- Small block that joins a formed plastic panel to an upright 2 mm aluminium wall. One robot has 16, so 1,600 a year.
- Datum: the axis of its fixing screw, which runs square through the wall.
- Wall: flat, with a 7 mm hole, so that the block can shift while the panel is set. The screw is an ST4.2 x 13 tapping screw with a 1.6 mm washer under its head.
- Twelve blocks hold outer panels of ABS or PC. The panel's inside lies 16 mm from the screw axis at the block's middle, and slopes 6.2° across the wall's direction, coming nearest the screw axis at the wall.
- Four hold an ABS gutter whose flat underside lies 6 mm from the screw axis. Its edge is rounded, so the flat starts 6.4 mm out from the wall.
- The panels get no holes for this.
- Load: 100 N of pull on a panel; count on two blocks carrying it, 50 N each.
- Outdoors behind the shell, -10 to 40 °C.

The panel may not be drilled, so the block is bonded to it and screwed to the wall. ABS bonds well to the formed sheets and takes a tapping screw without an insert. The block is sawn from 12 x 20 mm strip: 1,600 simple pieces need no mould.

One end is mitred at 6.2° to lie flat on the sloping panels, 16 mm from the screw. The other is square, 6 mm from the screw, and fits the gutter. One piece so serves both, at 22 mm long.

On a panel the bond covers 12 x 20 = 240 mm², so 50 N makes about 0.2 MPa. On the gutter it covers 12 x 13.6 = 163 mm², where the same 50 N would make about 0.3 MPa.

The pilot hole is 3.3 mm and 15 mm deep. After washer and wall, 9.4 mm of the screw is in the plastic and its tip never bottoms.

The part in CadQuery (millimetres):

```python
"""Panel cleat."""

import math
import cadquery as cq

TAPPING_PILOT = 3.3  # for ST4.2
POST_HOLE_L = 15
CLEAT = (12, 20, 22, 16)
CLEAT_MITRE = 6.2


def slope(angle):
    return math.tan(math.radians(angle))


def pilot(plane, d=TAPPING_PILOT, depth=POST_HOLE_L):
    """A blind drilled hole, down from a plane."""
    drill = (
        cq.Workplane("XZ")
        .polyline([(0, 0), (d / 2, 0), (d / 2, -depth), (0, -depth - 0.3 * d)])
        .close()
        .revolve(360, (0, 0, 0), (0, 1, 0))
    )
    return cq.Workplane(obj=drill.val().moved(cq.Location(plane)))


def cleat_blank(size):
    """Its screw lies along y at z = 0, and its mitred end meets a panel."""
    width, depth, length, top = size
    rise = depth / 2 * slope(CLEAT_MITRE)
    return (
        cq.Workplane("YZ")
        .polyline([
            (-depth / 2, top - length),
            (depth / 2, top - length),
            (depth / 2, top - rise),
            (-depth / 2, top + rise),
        ])
        .close()
        .extrude(width / 2, both=True)
    )


size = CLEAT

cleat = cleat_blank(size).cut(pilot(cq.Plane.named("ZX", origin=(0, size[1] / 2, 0))))

result = cleat
```
